- Lets the blue light of a warning lamp out at each rounded corner of a robot's body, and holds the lamp's circuit board.
- Datum: centre of the opening, on the cover's outer face.
- Opening: a slot with round ends, 131.5 × 33.5, through a 3 mm ABS cover. The cover is curved to a radius of about 218 there and leans 3°.
- Board: 150 × 24, flat, its front 25 behind the datum. It has two 3.2 mm holes, 140 apart, for 2.9 mm tapping screws from behind.
- The light should look even, without bright dots.
- People brush past; nothing may catch on the corner.
- The part goes in from inside the cover.
- 1600 a year.

It has to follow a curved, leaning cover outside and hold a flat board inside. Moulding gives both in one piece, and 1600 small parts a year can pay for a small mould. Diffusing polycarbonate spreads the light of the single LEDs and takes knocks.

The window stands 2 mm proud with the cover's own curve, so it shows from the side. It has 1° of draft and a wall of 2.2. A flange of 152 × 44 follows the cover's inner face, with 0.1 for adhesive, and is bonded behind it. No screw shows outside.

The window's front edge has a radius of 2 all round: clothes or skin would catch on a sharp edge that stands 2 mm proud. The wall behind the radius stays at least 2.2 thick.

Two tapered bosses, 70 each side of the centre, stand on the flange, clear of the light. They end in one plane 25 behind the datum, which makes a flat seat for the board behind a curved wall. Their 2.4 holes, 8.5 deep, take the tapping screws directly.

The model, in CadQuery:

```python
"""Lamp lens."""

import math
import cadquery as cq

CLEAR, DECK_Z = 28, 245
CORNER_R = 225
LEAN = 3
WALL = 3
LAMP_Z = 167
LAMP_L = 130
LAMP_H = 32
LAMP_PROUD = 2
LENS_EDGE_R = 2
LENS_T, LENS_FLANGE, LENS_BOSS_X, LENS_DEPTH = 2.2, (152, 44), 70, 25
SIDES = (1, -1)


def tan(angle):
    return math.tan(math.radians(angle))


def corner_cone(offset):
    """In a lamp's own frame: all that lies inside the body's corner, grown by offset."""
    cone = cq.Solid.makeCone(CORNER_R + offset, CORNER_R + offset - DECK_Z * tan(LEAN), DECK_Z)
    return (
        cq.Workplane(obj=cone)
        .translate((0, CORNER_R - (LAMP_Z - CLEAR) * tan(LEAN), CLEAR - LAMP_Z))
        .rotate((0, 0, 0), (1, 0, 0), LEAN - 90)
    )


def lens_body(inset):
    """The part of a lens that stands through the fascia, or with an inset the room in it."""
    return (
        cq.Workplane("XY", origin=(0, 0, -LENS_DEPTH))
        .slot2D(LAMP_L + 0.6 - 2 * inset, LAMP_H + 0.6 - 2 * inset)
        .extrude(2 * LENS_DEPTH, taper=1)
        .intersect(corner_cone(LAMP_PROUD - inset))
    )


body, room = lens_body(0), lens_body(LENS_T)
flange_front, flange_back = corner_cone(-WALL - 0.1), corner_cone(-WALL - 0.1 - LENS_T)

part = (
    cq.Workplane("XY", origin=(0, 0, -LENS_DEPTH))  # the flange is bonded behind the fascia
    .rect(*LENS_FLANGE)
    .extrude(2 * LENS_DEPTH)
    .edges("|Z")
    .fillet(6)
    .intersect(flange_front)
    .union(body)
    .faces(">Z")
    .edges()
    .fillet(LENS_EDGE_R)  # the window's front edge, so that nothing catches on it
    .cut(flange_back)
    .cut(room)
)

for s in SIDES:  # for the lamp board
    boss = cq.Solid.makeCone(3, 3.25, LENS_DEPTH / 2, pnt=cq.Vector(s * LENS_BOSS_X, 0, -LENS_DEPTH))
    part = part.union(cq.Workplane(obj=boss).intersect(flange_front))

bores = (
    cq.Workplane("XY", origin=(0, 0, -LENS_DEPTH))
    .pushPoints([(s * LENS_BOSS_X, 0) for s in SIDES])
    .circle(2.4 / 2)
    .extrude(8.5)
)

result = part.cut(bores)
```
